- One of two upright slides that guide a stone saw's head up and down.
- Datum: the middle of the slide's lower end.
- Two cast-iron guides, 550 long, face each other 380 apart. Each has a 90° vee whose flanks would meet 231.5 from the middle; the groove's mouth is 30.5 wide and its root lies 227 from the middle.
- Head plates close both ends, 1370.5 apart. M16 screws enter at ±130 and ±190 below, and at ±55 and ±180 above.
- Two cover bars sit on the front face, with M8 screws at ±120, 230 and 1290 up.
- Travel 760, always in the guides' full length.
- Blade load: 2 kN sideways, up to 920 below the guides, and 4 kN upward, 430 in front of the middle between the two slides. Grease, with some slurry.
- 60 a year.

The guides need 550 + 760 = 1310 of slide, so the 1370.5 between the plates keeps them filled with 60 to spare.

I take wide C45 flat bar and grind it all over, to 449.5 × 29.5. Bending is no concern: 2 kN on a 920 lever gives 2 MPa across that width, and 4 kN on a 430 lever gives 26 MPa across the thickness, even if this slide took it all. The thickness comes from the M16 threads in the ends, which leave nearly 7 mm of steel on each side. It also enters the 30.5 groove with 0.5 clear on each face.

All four long edges are bevelled 8 × 45°. The bevels run on the vee's flanks, so moving one guide inward takes up play both sideways and front to back. The edge between them ends 224.75 from the middle, about 2 short of the groove's root, so only the bevels bear.

The M8 holes are blind, 17 deep, and leave the rear face whole.

The part in CadQuery (millimetres):

```python
"""Front slide, lying on its back: y runs up the slide from the middle of its lower end, and z to the front. So BACK points up the slide, and FRONT down it."""

import cadquery as cq

BACK = (0, 1, 0)
FRONT = (0, -1, 0)
BOTH = (-1, 1)
GRIND, SEAT_GRIND = 0.25, 0.5  # come off each ground face of bright stock, and off the seats that are ground in plate
SPINDLE_Z, HOUSING_FOOT = 630, 115
PAD_SHIM = 1  # between the spindle's housing and the lower head plate, chosen to set the blade plumb
SOLE_T = 25
PAD_Z = SPINDLE_Z + HOUSING_FOOT
SOLE_Z = PAD_Z + PAD_SHIM - SEAT_GRIND
TOP_FACE = 2170
TOP_T = 30
TOP_Z = TOP_FACE - TOP_T
SLIDE_Z = SOLE_Z + SOLE_T - SEAT_GRIND
SLIDE_W, SLIDE_T, SLIDE_L, SLIDE_BEVEL = 450 - 2 * GRIND, 30 - 2 * GRIND, TOP_Z + SEAT_GRIND - SLIDE_Z, 8
SOLE_BOLT_X, TOP_BOLT_X = (-190, -130, 130, 190), (-180, -55, 55, 180)
BAR_Z = (1000, 2060)
BAR_BOLT_X = 120
ISO = {  # pitch and core
    8: (1.25, 6.8),
    16: (2, 14),
}


def tapped(m, depth, face, points):
    """Blind tapped holes, going in from a face whose normal points out of the part."""
    pitch, core = ISO[m]
    drilled = depth + 3 * pitch
    hole = (
        cq.Workplane("XZ")
        .polyline([
            (0, 0),
            (m / 2, 0),
            (m / 2, -depth),
            (core / 2, -depth),
            (core / 2, -drilled),
            (0, -drilled - 0.3 * core),
        ])
        .close()
        .revolve(360, (0, 0), (0, 1))
        .val()
    )
    return cq.Workplane(face).pushPoints(points).eachpoint(lambda loc: hole.moved(loc), True)


LOWER_END = cq.Plane((0, 0, 0), (1, 0, 0), FRONT)
UPPER_END = cq.Plane((0, SLIDE_L, 0), (1, 0, 0), BACK)
FRONT_FACE = cq.Plane((0, 0, SLIDE_T / 2), (1, 0, 0), (0, 0, 1))

slide = (
    cq.Workplane("XY")
    .box(SLIDE_W, SLIDE_L, SLIDE_T, centered=(True, False, True))
    .edges("|Y")
    .chamfer(SLIDE_BEVEL)
    .cut(tapped(16, 32, LOWER_END, [(x, 0) for x in SOLE_BOLT_X]))
    .cut(tapped(16, 32, UPPER_END, [(x, 0) for x in TOP_BOLT_X]))
    .cut(tapped(8, 17, FRONT_FACE, [(s * BAR_BOLT_X, z - SLIDE_Z) for s in BOTH for z in BAR_Z]))
)

result = slide
```
